A backup battery sits on a flat aluminium plate inside a robot's base and must stay put for years. Please design the part that holds it down.

The pack is 54 mm long, 36 wide and 19 high, weighs 60 g, and has its long edges rounded to 6 mm. It has a plastic skin that must not be cut. Two M4 studs stand on the plate on a line across the pack's middle, 30 mm to each side of its centre. They take lock nuts 7 mm across flats. The base itself does not move, but it shakes when the arm stops hard. The air inside can be damp. Someone changes the pack every few years with a small spanner. One per robot, 1,500 a year.

The pack is light, so the job is to stop it rattling. A thin strap can do that by acting as a spring. I use 0.76 mm stainless 304, which needs no coating in damp air, cut by laser and bent into a hat shape.

Inside, the legs stand 35.4 mm apart, 0.6 mm less than the pack's width. They spring onto its sides and grip it even before the nuts are tight. The top lies 19 mm above the plate, level with the pack, so tightening the nuts does not crush it.

The strap is 20 mm wide to spread its grip. The bends have a 1.5 mm inside radius, and tumbling takes the sharpness off the cut edges that touch the plastic. Each foot runs out to 37 mm from the centre, with a 4.5 mm hole at 30 mm. That leaves a flat for the nut, clear of the bend.

The model, in CadQuery:

```python
"""Battery strap."""

import cadquery as cq


def abreast(*points):
    """The points and their mirror images across the y axis."""
    return [(side * x, y) for x, y in points for side in (1, -1)]


CLEAR = {3: 3.4, 4: 4.5, 5: 5.5, 6: 6.6, 8: 9, 12: 13}
STRIP = 0.76
BATTERY = (54, 36, 19)
STRAP_WIDTH = 20
STRAP_SPAN = 60

STRAP_BEND, STRAP_INSIDE, STRAP_END = 1.5, BATTERY[1] / 2 - 0.3, STRAP_SPAN / 2 + 7  # its legs spring onto the pack

t, x, h = STRIP, STRAP_INSIDE, BATTERY[2]
lower = [(STRAP_END, 0), (x, 0), (x, h)]
upper = [(x + t, h + t), (x + t, t), (STRAP_END, t)]
mirrored = [(-px, pz) for px, pz in (upper + lower)[::-1]]

strap = (
    cq.Workplane("XZ")
    .polyline(lower + mirrored + upper)
    .close()
    .extrude(STRAP_WIDTH / 2, both=True)
)

# inside of the bends, then outside
strap = (
    strap.edges("|Y")
    .filter(lambda e: abs(e.Center().x) < STRAP_SPAN / 2 and t / 2 < e.Center().z < h + t / 2)
    .fillet(STRAP_BEND)
)
strap = (
    strap.edges("|Y and (<Z or >Z)")
    .filter(lambda e: abs(e.Center().x) < STRAP_SPAN / 2)
    .fillet(STRAP_BEND + t)
)

strap = (
    strap.copyWorkplane(cq.Workplane("XY", origin=(0, 0, t)))
    .pushPoints(abreast((STRAP_SPAN / 2, 0)))
    .hole(CLEAR[4])
)

result = strap
```
